A picking arm stands on a square steel column on a robot's deck. This part joins the column to the deck.

Requirements, with the column's axis as the datum:
- Column: square steel tube, 100 mm outside, 3 mm wall, standing upright.
- Deck: flat, with four 9 mm holes on a 120 mm square and M8 threads in beams beneath.
- At the deck, the arm can tip the column with 160 N·m, and twist it with 107 N·m.
- The bolts must be reached from above with a plain key, beside the column.
- Nothing else stands within 100 mm of the axis on any side.
- Greenhouse air, with drips from above.
- The annual need is 20.

Tipping is worst across a diagonal, where one bolt holds it: 160 N·m / 0.17 m = 940 N. The twist adds 107 / (4 × 0.085) = 315 N of shear. Both are small for M8, so the plate's stiffness matters more than its strength.

The part is an 8 mm plate of S235, laser-cut and welded to the column. Bare, it would rust in greenhouse air, so the two are painted black after welding. From a bolt to the tube's rounded corner is about 17 mm, so 940 N bends the plate with 16 N·m there. Spread over about 33 mm of width, that is 45 MPa.

The plate is 150 mm square, which puts 15 mm of metal between each hole's axis and the edge. The 9 mm holes lie diagonally off the tube's corners, where a key has room. The middle has an 84 mm square opening, smaller than the tube's 94 mm inside, so the whole wall still stands on metal. The outer corners are rounded to 10 mm.

The model, in build123d:

```python
"""Pedestal foot."""

from functools import cache
from math import acos, sin, tan
from build123d import *

CLEAR = {2: 2.4, 2.5: 2.9, 3: 3.4, 4: 4.5, 5: 5.5, 6: 6.6, 8: 9, 10: 11, 12: 12.5}
FOOT_SIZE = 150
FOOT_SQUARE = 120
PEDESTAL_T = 8
PEDESTAL_TUBE = 100
UNDER = (Align.CENTER, Align.CENTER, Align.MAX)


def corners(w, h, x=0, y=0):
    return [(x + i * w / 2, y + j * h / 2) for i, j in ((1, 1), (-1, 1), (-1, -1), (1, -1))]


def outline(points, plane=Plane.XY):
    """A closed sketch through (x, y) corners. A third number rounds the corner, or chamfers it if negative."""
    path = []
    for k, p in enumerate(points):
        here, before, after = Vector(*p[:2]), Vector(*points[k - 1][:2]), Vector(*points[(k + 1) % len(points)][:2])
        a, b = (before - here).normalized(), (after - here).normalized()
        half, size = acos(a.dot(b)) / 2, p[2] if len(p) > 2 else 0
        back = size / tan(half) if size > 0 else -size
        crown = here + (a + b).normalized() * (size / sin(half) - size) if size > 0 else None
        path.append((here + a * back, crown, here + b * back))
    with BuildSketch(plane) as sketch:
        with BuildLine():
            for k, (start, crown, end) in enumerate(path):
                if crown is not None:
                    ThreePointArc(start, crown, end)
                elif (end - start).length > 1e-6:
                    Line(start, end)
                if (path[(k + 1) % len(path)][0] - end).length > 1e-6:
                    Line(end, path[(k + 1) % len(path)][0])
        make_face()
    return sketch.sketch


def slab(points, t, plane=Plane.XY, mode=Mode.ADD):
    extrude(outline(points, plane), t, dir=plane.z_dir, mode=mode)


def rounded(points, r):
    return [(*p, r) for p in points]


def top(z):
    return Plane.XY.offset(z)


def drill(plane, points, d, depth):
    with Locations(*[plane.location * Pos(*p) for p in points]):
        Cylinder(d / 2, depth, align=UNDER, mode=Mode.SUBTRACT)


@cache
def make_pedestal_foot():
    with BuildPart() as foot:
        slab(rounded(corners(FOOT_SIZE, FOOT_SIZE), 10), PEDESTAL_T)
        slab(rounded(corners(PEDESTAL_TUBE - 16, PEDESTAL_TUBE - 16), 8), PEDESTAL_T, mode=Mode.SUBTRACT)
        drill(top(PEDESTAL_T), corners(FOOT_SQUARE, FOOT_SQUARE), CLEAR[8], PEDESTAL_T)
    return foot.part


result = make_pedestal_foot()
```
